- The moving part of a check valve in a pump's outlet. Coolant pushes it down; a spring and back pressure shut it.
- Datum: the seat, a flat ring with a 37 mm bore, facing down. Depths are below it.
- It goes in from above through a G1 1/2 thread, about 44.8 mm at the core.
- A fixed pin, 7.7 mm in diameter, stands up to 14 mm depth from a shoulder at 33 mm.
- The spring sits on that shoulder: 13.2 mm inside, 38 mm free, 0.29 N/mm.
- The seal is a flat EPDM ring, 43 x 13.4 x 2 mm, to be replaceable.
- 95 l/min of treated water, up to 50 °C. Shut, it holds 2.2 bar. It must open under 0.1 bar.
- Required: 1,000 a year.

The poppet slides on a steel pin in water with no other lubricant, so it is turned from PTFE rod.

The disc is 44 mm, which just passes the thread. The seal stretches over an 18 mm button and is drawn squeezed by 0.3 mm at the seat. The spring alone can't do that: its 3.5 N on 377 mm² of contact is 0.01 MPa, which hardly dents EPDM. Back pressure presses it on. Behind it 5.3 mm of disc remains; 2.2 bar across the 37 mm bore bends it with about 3.5 MPa.

A 12 mm tube with an 8 mm bore runs on the pin and keeps the spring central. It ends 23.5 mm from the seat, so it meets the shoulder after 9.5 mm. By then the seal has sprung back by the 0.3 mm, so the gap round the seat is π x 37 x 9.2 = 1,069 mm², about the same as the bore's 1,075 mm².

The spring bears on the disc's back at 7 mm, so it is fitted 26 mm long and pushes with 3.5 N. That opens at about 0.03 bar.

A 2 mm cross hole lets water out of the tube as the pin enters.

The part in FreeCAD (millimetres):

```python
"""Check poppet, drawn upside down: z = 0 is the seat, and z runs down from it."""

import FreeCAD as App
import Part
from FreeCAD import Vector

SEAL_T = 2
G_BIG_L = 14
BOSS_H = 11
HEADER_SIZE = (80, 40)
GUIDE_L = 4
CHECK_D = 44
CHECK_DISC = 7
CHECK_FLOOR = 4
CHECK_BUTTON = 14
CHECK_SQUEEZE = 0.3
CHECK_LIFT = 9.5
CHECK_SEAT = HEADER_SIZE[1] + BOSS_H - G_BIG_L


def turned(*profile):
    """A solid of revolution about z from (diameter, z) corners."""
    points = [Vector(d / 2, 0, z) for d, z in profile]
    wire = Part.makePolygon(points + points[:1])
    return Part.Face(wire).revolve(Vector(0, 0, 0), Vector(0, 0, 1), 360)


length, face = CHECK_SEAT - GUIDE_L - CHECK_LIFT, SEAL_T - CHECK_SQUEEZE
part = turned((0, -2.5), (CHECK_BUTTON + 2, -2.5), (CHECK_BUTTON + 4, -1.5), (CHECK_BUTTON + 4, -CHECK_SQUEEZE),
              (CHECK_BUTTON, -CHECK_SQUEEZE), (CHECK_BUTTON, face), (CHECK_D, face), (CHECK_D, CHECK_DISC - 1), (CHECK_D - 2, CHECK_DISC),
              (12, CHECK_DISC), (12, length), (8, length), (8, CHECK_FLOOR), (0, CHECK_FLOOR))

# vents the guide bore
vent = Part.makeCylinder(2 / 2, 2 * CHECK_D, Vector(0, -CHECK_D, CHECK_DISC + 3), Vector(0, 1, 0))

result = part.cut(vent)
Part.show(result)
```
